- Joins the outer end of a drone's arm tube to the motor mount and lets the leads through.
- Datum: rotor axis x = 0, tube axis z = 0; x runs back along the arm.
- Tube: 22 mm outside, its end at x = 51. A 5 mm dowel, tapped M3 at both ends, lies across it at x = 78, along y.
- Mount: a plate that ends at x = 42.5, with its underside at z = 2 and 3.4 mm holes at x = 30 and 38, y = ±10. Its side has a notch 27.4 mm wide up to x = 51, closed below by a lid at z = -15.2.
- Motor: its bell, 85 mm across, turns on the rotor axis above z = 6.2.
- Leads: two of 3.2 mm and one of 1.6 mm.
- Load: 40 N up at x = 0, and 0.9 N m about the rotor axis.
- Rain and vibration.
- 1,000 a year.

Lift puts 40 N × 95 mm = 3.8 N m into the tube at the sleeve's mouth. A socket 44 mm deep spreads that, bored 22.1 mm to leave a film for adhesive. Two countersunk M3 screws into the dowel back up the bond.

The outside is 27 mm, which fits the notch with 0.2 mm each side. A 15 mm way runs on through for the leads and leaves a 3.5 mm shoulder for the tube's end.

Towards the rotor the body becomes a tongue, flat on top at z = 2, so the mount's plate lies on it. Four M3 threads, 7.5 mm deep, stand on either side of the lead way. Below, the tongue is cut back to z = -9 to save weight, except for its last 2 mm, which reach the lid and fill the notch.

Most of the form is round, so I turn and bore it from 6061 bar, mill the tongue, then drill and tap in a jig. It is anodised for the rain.

The part in OpenSCAD (millimetres):

```openscad
// Sleeve. Takes the tube's outer end; its tongue reaches under the motor mount's top.

$fn = 96;
eps = 0.01;

// M3
PITCH = 0.5;
CORE = 2.5;  // tap drill
CLEAR = 3.4;  // clearance drill
THREAD_D = 3;

SUNK_D = 6.72;
LEAD_IN = 0.5;
TUBE_D = 22;
TUBE_SEAT = TUBE_D + 0.1;
SOCKET_D = 27;  // the sleeve's outside
PIN_AT = 27;  // cross holes, from a tube's end
CABLE_WAY = 15;
SLEEVE_START = 46;  // from the rotor's axis
SLEEVE_END = 95;
SLEEVE_STOP = 51;
TONGUE_START = 25;
TONGUE_W = SOCKET_D;
TONGUE_R = 3;
TONGUE_SCREWS = [for (x = [30, 38], y = [-10, 10]) [x, y]];
TONGUE_THREAD = 7.5;
TONGUE_RELIEF = 49;  // inside the mount the tongue is cut back from below
TONGUE_UNDER = -9;
SUNK_AT = 13.1;  // a countersunk head's face, from the tube's axis
SINK_D = SUNK_D + SOCKET_D - 2 * SUNK_AT;
MOUNT_H = 20;
MOUNT_TOP = 4;
MOUNT_PLATE = 2;
LID_T = 0.8;
MOUNT_UNDER = MOUNT_TOP - MOUNT_PLATE;
LID_TOP = MOUNT_TOP - MOUNT_H + LID_T;

function core_depth(thread) = thread + 3 * PITCH;

// Holes go down from z = 0.
module bore(d, depth) {
    translate([0, 0, -depth])
        cylinder(d = d, h = depth + eps);
}

module lead_in(d, size = LEAD_IN) {
    translate([0, 0, -2 * size])
        cylinder(r1 = d / 2 - size, r2 = d / 2 + size + eps, h = 2 * size + eps);
}

// A blind hole that ends in the drill's point.
module drilled(d, depth) {
    rotate_extrude()
        polygon([[0, -depth - 0.3 * d], [d / 2, -depth], [d / 2, eps], [0, eps]]);
}

module tapped(thread) {
    bore(THREAD_D, thread);
    drilled(CORE, core_depth(thread));
}

// Countersunk M3 holes through both walls of a socket, for the screws that pin what lies in it.
module cross_sinks(d = SOCKET_D, sink = SINK_D) {
    for (side = [-1, 1])
        rotate([-90 * side, 0, 0])
            translate([0, 0, d / 2]) {
                bore(CLEAR, d / 2);
                translate([0, 0, 1 - sink / 2])
                    cylinder(r1 = 1, r2 = sink / 2 + eps, h = sink / 2 - 1 + eps);
            }
}

// The part of the tongue's section below the axis, rounded at its lower corners.
module tongue_outline() {
    hull() {
        translate([-TONGUE_W / 2, LID_TOP + TONGUE_R])
            square([TONGUE_W, -LID_TOP - TONGUE_R]);
        for (side = [-1, 1])
            translate([side * (TONGUE_W / 2 - TONGUE_R), LID_TOP + TONGUE_R])
                circle(TONGUE_R);
    }
}

module sleeve() {
    difference() {
        union() {
            translate([TONGUE_START, 0, 0])
                rotate([0, 90, 0])
                    cylinder(d = SOCKET_D, h = SLEEVE_END - TONGUE_START);
            translate([TONGUE_START, 0, 0])
                rotate([90, 0, 90])
                    linear_extrude(SLEEVE_STOP - TONGUE_START)
                        tongue_outline();
        }

        // room for the mount, above and below the tongue
        translate([0, -TONGUE_W, MOUNT_UNDER])
            cube([SLEEVE_START, 2 * TONGUE_W, SOCKET_D]);
        translate([0, -TONGUE_W, TONGUE_UNDER - SOCKET_D])
            cube([TONGUE_RELIEF, 2 * TONGUE_W, SOCKET_D]);

        // mouth
        translate([SLEEVE_END, 0, 0])
            rotate([0, 90, 0]) {
                bore(CABLE_WAY, SLEEVE_END - TONGUE_START + eps);
                bore(TUBE_SEAT, SLEEVE_END - SLEEVE_STOP);
                lead_in(TUBE_SEAT);
            }

        translate([SLEEVE_STOP + PIN_AT, 0, 0])
            cross_sinks();

        for (p = TONGUE_SCREWS)
            translate([p[0], p[1], MOUNT_UNDER])
                tapped(TONGUE_THREAD);
    }
}

sleeve();
```
